A cover for one opening in the tube frame of an industrial furnace. Sizes are from the middle of the opening's lower edge and from the frame's outer face.
- The opening is 859 wide and 483 high; the cover lies flush with the frame.
- Two pegs, 12 in diameter and 8 high, stand on the lower rail at x = ±349.5, 14.5 behind the face.
- At the top the cover shuts against a bar whose front is 25 behind the face. The bar is 4 thick, its lower edge is 448 up, and the latches' pawls hook behind it.
- Two bought clamp-in latches sit at x = ±349.5, 423 up. Each body is 24.3 wide and 50 high, and its pawl stands 6 above that. The front plate is 33 × 77.
- One person takes it off with no tool but the latch key.
- Dry workshop, visible surface, 36 a year.

A shallow pan does this with one sheet. I cut it from 1.5 mm DC01 by laser, fold all four sides back 25 mm to meet the bar, and powder coat it. The folds stiffen the face and keep the weight near 5.6 kg, an easy lift for one person.

The pan is 853 × 480, which leaves 3 mm at each side and at the top. Its lower fold has two 13.5 mm holes that drop over the pegs, so the top swings out first and the panel then lifts off. The folds stop short of the corners, which stay open and need no welding.

Each latch cut-out is 24.8 × 64. The width leaves 0.25 mm a side, enough for 0.08 mm of powder. The height lets body and pawl, 56 mm together, go in low and be pushed up. At 423 the body's top is level with the bar's lower edge, and its back, 35 mm behind the face, rises 0.6 mm as the panel swings out, so it would catch on the bar. The latches must be clamped 2 mm lower, at 421: the cut-out has room for that, and the pawls still hook 4 mm. At 36 a year, laser and brake need no tooling.

The model, in FreeCAD:

```python
"""Narrow panel."""

import FreeCAD as App
import Part
from FreeCAD import Vector

TUBE = 76
HALF = 880
RIGHT = 1815
CLEAR = 100
DECK = 735
FLOOR = CLEAR + TUBE
X_MID, X_RIGHT = HALF - TUBE / 2, RIGHT - TUBE / 2
NARROW = X_RIGHT - X_MID - TUBE  # clear opening of the frame
LOW = DECK - TUBE - FLOOR
SHEET, RETURN, SEAM = 1.5, 25, 3  # panel sheet, its folded edge, gap to the frame
PANEL_BEND = 3  # inside radius of its folds
LATCH_IN = 80
LATCH_DOWN = 60
LATCH_CUT = (24.8, 64)
PEG_D = 12
PEG_IN = 14.5
Z = Vector(0, 0, 1)


def rounded_block(w, y, depth, length, radius):
    """Block from y to depth, centred in x and z, with its two upright edges at y rounded."""
    block = Part.makeBox(w, depth - y, length, Vector(-w / 2, y, -length / 2))
    edges = [e for e in block.Edges
             if abs(e.CenterOfMass.y - y) < 1e-6 and abs(e.CenterOfMass.z) < 1e-6]
    return block.makeFillet(radius, edges)


def folded(w, depth, t, width, radius):
    """Sheet with its face on y = 0, folded back at both ends of w; width runs along z, centred."""
    outside = rounded_block(w, 0, depth, width, radius + t)
    inside = rounded_block(w - 2 * t, t, depth + 10, width + 10, radius)
    return outside.cut(inside)


def pan(w, h, depth, t, radius):
    """A sheet with its face on y = 0 and its lower edge on z = 0, folded back on four sides, with open corners."""
    relief = 2 * radius + 3 * t
    middle = Vector(0, 0, h / 2)
    sides = folded(w, depth, t, h - relief, radius).translated(middle)
    ends = folded(h, depth, t, w - relief, radius)
    ends = ends.rotated(Vector(0, 0, 0), Vector(0, 1, 0), 90).translated(middle)
    return sides.fuse(ends).removeSplitter()


def latch_places(w):
    return [LATCH_IN - w / 2, w / 2 - LATCH_IN]


w = NARROW
h = LOW

cover = pan(w - 2 * SEAM, h - SEAM, RETURN, SHEET, PANEL_BEND)
for x in latch_places(w):
    corner = Vector(x - LATCH_CUT[0] / 2, -2 * SHEET, h - LATCH_DOWN - LATCH_CUT[1] / 2)
    cover = cover.cut(Part.makeBox(LATCH_CUT[0], 4 * SHEET, LATCH_CUT[1], corner))
    cover = cover.cut(Part.makeCylinder((PEG_D + 1.5) / 2, SHEET, Vector(x, PEG_IN, 0), Z))

result = cover
Part.show(result)
```
